Under the 10-litre tank of a spraying drone there must be an outlet that opens by hand for rinsing. You are designing the neck fixed to the tank; take z downward from the tank's outer face.

The tank is HDPE, 3 mm thick, with a 23 mm hole. The joint must never leak. A hand-tightened cap closes the neck, with an internal M28 x 2 thread that starts at its mouth and is 12.9 mm long; the cap is 17 mm deep. It presses a rubber washer, 28 mm across and 2 mm thick, on the neck's end. From that washer a strainer, 17 mm across at its root, stands 18 mm up into the neck. All the liquid passes here, some of it aggressive crop chemicals. Quantity: 600 a year.

A joint that never leaks is best made by fusing like to like, so the neck is HDPE and is spin-welded to the tank. That also needs a round part. At 600 a year I turn it from tube, which saves a mould.

A flange, 36 mm across and 3 mm thick, gives the weld a broad ring round the hole. A 22.8 mm spigot centres it with 0.2 mm of play and ends flush with the tank's inner face.

The neck stands 22 mm out from the tank. With the cap tight on its washer, the cap's mouth stops about 3.7 mm short of the flange, so the washer always closes first. The M28 x 2 thread starts beyond a 4.15 mm relief, where the tool runs out, and its end is chamfered to lead the cap on.

The 19 mm bore leaves 1 mm all round the strainer's root and a wall of 3.1 mm under the thread.

The part in build123d (millimetres):

```python
"""Sump neck."""

from build123d import *

TANK_WALL = 3
WELD_FLANGE_T = 3
WELD_PLAY = 0.2
SUMP_D, SUMP_PITCH, SUMP_L, SUMP_RELIEF, SUMP_BORE, SUMP_HOLE, SUMP_FLANGE = SUMP_NECK = 28, 2, 22, 4.15, 19, 23, 36


def neck_section(d, pitch, length, relief, bore, hole, flange):
    """A threaded neck that is spin-welded into the tank's wall."""
    root, spigot = d / 2 - 0.7 * pitch, (hole - WELD_PLAY) / 2
    return [(bore / 2, length), (root, length), (d / 2, length - 0.7 * pitch), (d / 2, WELD_FLANGE_T + relief), (root, WELD_FLANGE_T + relief), (root, WELD_FLANGE_T), (flange / 2, WELD_FLANGE_T),
            (flange / 2, 0), (spigot, 0), (spigot, 0.5 - TANK_WALL), (spigot - 0.5, -TANK_WALL), (bore / 2, -TANK_WALL)]


points = neck_section(*SUMP_NECK)
axis = Axis.Z

with BuildPart() as solid:
    with BuildSketch(Plane.XZ):
        Polygon(*points, align=None)
    revolve(axis=axis)

result = solid.part
```
